- Bearing for the thin end of a hinge axle in a leg exerciser's knee.
- The axle's stainless journal is 5.96 mm in diameter. It swings slowly through 125 degrees, for hours a day.
- The bush sits in a cheek of glass-filled nylon, 3.3 mm thick at the axis, which is bored to suit. It goes in from the outside and must stay put. A 5 mm pin stands in the same cheek, 15 mm from the axis.
- On the inside, a moving part passes 0.2 mm from the cheek; outside, a sensor lies on it. Neither face may be overstood.
- Load: 550 N, when the knee is driven against its stop.
- No lubrication in service; a workshop must be able to replace it.
- Quantity: 600 a year.

Without a bush, the journal would press on the nylon with 550 / (6 x 3.3) = 28 MPa, and glass-filled nylon would wear it. A brass ring of 12 mm outside spreads the load to 550 / (12 x 3.2) = 14 MPa in the cheek. It still leaves 6.5 mm to the neighbouring pin.

Brass runs dry on stainless steel at this slow swing, and turns easily. Bore and outside are cut in one chucking, so they are concentric. The bore is 6 mm, which gives 0.04 mm of play.

A length of 3.2 mm keeps both faces within the 3.3 mm cheek. The outside is 0.05 mm over its hole and knurled, so that it grips the plastic. The leading end tapers over 0.3 mm to start it straight. A worn bush is pressed out and a new one pressed in.

CAD program (FreeCAD, mm):

```python
"""Small knee bush. Its outside is knurled, which is not drawn. The face at z = 0 lies outward; the tapered end goes in first."""

import FreeCAD as App
import Part
from FreeCAD import Vector

AXLE_JOURNALS = (9, 6)
KNEE_BUSH = (12, 3.2)

TIGHT = 0.05
bore = AXLE_JOURNALS[1]

radius = (KNEE_BUSH[0] + TIGHT) / 2
taper_z = KNEE_BUSH[1] - 0.3

bush = Part.makeCylinder(radius, taper_z)
bush = bush.fuse(Part.makeCone(radius, radius - 0.3, 0.3, Vector(0, 0, taper_z)))
bush = bush.cut(Part.makeCylinder(bore / 2, KNEE_BUSH[1] + 2, Vector(0, 0, -1)))

result = bush.removeSplitter()
Part.show(result)
```
